A long-range drone carries its petrol in two equal tanks, one behind the other, and each must hold at least 4.5 litres. They stand in a bay 427 mm long, on a drip tray that is 158 mm wide inside at its floor and 164 mm at its rim, 16 mm up. Foam pads take 5 mm at the bay's front end, and a beam above the tanks covers its last 20 mm. One of them passes through a frame opening 166 mm wide and 173 mm high above the tray's floor, with 18 mm upper corners. Both lift out through a hatch with a clear width of 163.8 mm. A rubber stopper that expands in a 26 mm hole carries the hoses and the pickup; it sits in the top, 24 mm to the right of the tank's centre as seen from the front, and 69 mm behind it. A 25 mm strap holds each tank down through 4 g gusts. Petrol and engine vibration are constant, and we need 80 tanks a year.

Petrol rules out most cheap plastics, and a glued or welded seam could crack under vibration. Rotomoulded HDPE gives a closed body with no seam to leak, from a simple two-part mould that 80 a year can pay for.

The body is 156 × 196 × 166 mm, so two in a row take 392 of the 402 mm between the pads and the beam, and the hatch leaves 3.9 mm a side. In the frame opening it has 5 mm a side and 7 mm above, and within the drip tray 3.5 mm a side. The 15 mm corner radius keeps at least 5 mm round the opening's upper corners. It also lets the powder flow evenly, and gives the strap no sharp edge.

These gaps leave room for the swelling of HDPE in petrol, which is about 2%. A body of 160 × 200 × 170 mm would hold 5.0 litres, but it would grow to 163.2 × 204 × 173.4 mm: it would touch the tray and press on the top of the frame opening, where vibration can chafe it through, and the hatch would leave only 0.3 mm a side. Two in a row would take 408 mm, so the rear one would catch under the beam when it is lifted. The smaller body grows to 159.1 × 199.9 × 169.3 mm. Swollen, it keeps 3.4 mm a side and 3.7 mm above in the opening, 2 mm a side in the tray and 2.3 mm a side in the hatch, and two in a row take 400 mm.

Two neighbours must follow, and their designers are asked for it. The stopper's pickup must reach 161 mm below the tank's top instead of 165, or it would stand on the floor, which lies 164 mm down. The soft foam chock that keeps the tanks forward must be 30 mm thick instead of 22, to take up the 8 mm that they leave free until they swell.

With a 2 mm wall the inside holds 4.66 litres to the brim, against the 4.5 needed. The only opening is the 26 mm hole in the top, drilled after moulding, so no joint lies below the fuel's surface in level flight. In a climb a full tank wets the stopper, which must seal then too.

CAD program (CadQuery, mm):

```python
"""Tank."""

import cadquery as cq

TANK, TANK_R, TANK_WALL = (156, 196, 166), 15, 2  # two of 4.66 litres, which lift out through the hatch even when petrol has swollen them by 2%
STOPPER_AT = (24, 69)
STOPPER_D = 26


def tank_body(inset=0):
    return (
        cq.Workplane("XY")
        .box(*(size - 2 * inset for size in TANK))
        .edges()
        .fillet(TANK_R - inset)
    )


def make_tank():
    return (
        tank_body()
        .cut(tank_body(TANK_WALL))
        .faces(">Z")
        .workplane(origin=(0, 0, 0))
        .pushPoints([STOPPER_AT])
        .hole(STOPPER_D, 3 * TANK_WALL)
    )


result = make_tank()
```
